Under each rotor of a spraying drone hangs a crossbar with two spray nozzles, and this part carries it. At the top it enters an 18.05 mm hole, 16 mm deep, in a foot below the motor, where an M4 bolt crosses it 9 mm from the end. The bar's seat takes an 18 mm stem over 18 mm of length and ends 130 mm below the stem's top; the bar must keep its angle of 17.5° to that bolt, to the left or the right. A hose fitting clips round the stem 25 mm above its lower end.

Allow for a sideways knock of 100 N at the nozzle tips, 228 mm below the foot and 150 mm to either side of the stem. Crop chemicals wet it every day.

The knock gives 100 N x 0.228 m = 23 N m where the stem leaves its foot. An 18 mm tube with a 2 mm wall has a modulus of 363 mm³, so it sees 63 MPa, far below the 276 MPa yield of 6061-T6. A knock on one nozzle also twists the stem by 100 N x 0.15 m = 15 N m. That raises the combined stress to 73 MPa, and presses the bolt against each wall with 15 N m / 16 mm = 940 N, or 117 MPa on 4 x 2 mm, still well below yield.

Standard tube may run 0.1 mm over size, too thick for the foot's 18.05 mm hole, so drawn tube is ordered with an outside of 17.9 to 18.0 mm; it then fits both seats unmachined. It is sawn to 130 mm, tumbled and anodised against the chemicals.

The only machined feature is a 4.1 mm cross hole, 9 mm from the top. Its bolt holds the stem and also fixes its angle. The bar is bonded on in a jig that takes its direction from this hole, so every nozzle pair sits at its set angle and a replacement needs no setting.

The part in CadQuery (millimetres):

```python
"""Nozzle stem."""

import cadquery as cq

STEM_D = 18
STEM_WALL = 2
STEM_TOP = -36
STEM_L = 130
STEM_BOLT_Z = -45
STEM_BOLT_HOLE = 4.1


def plain_tube(d, wall, length):
    return cq.Workplane("XY").circle(d / 2).circle(d / 2 - wall).extrude(length)


STEM_HOLE_Z = STEM_BOLT_Z - STEM_TOP + STEM_L


def make_nozzle_stem():
    """A cross bolt holds and clocks it; the bar is bonded on in a jig that takes its angle from this hole.

    Here z runs up from the stem's lower end; STEM_TOP and STEM_BOLT_Z are heights from the axis of the arm's tube, above the foot.
    """
    bolt_hole = (
        cq.Workplane("XZ", origin=(0, 0, STEM_HOLE_Z))
        .circle(STEM_BOLT_HOLE / 2)
        .extrude(STEM_D, both=True)
    )
    return plain_tube(STEM_D, STEM_WALL, STEM_L).cut(bolt_hole)


result = make_nozzle_stem()
```
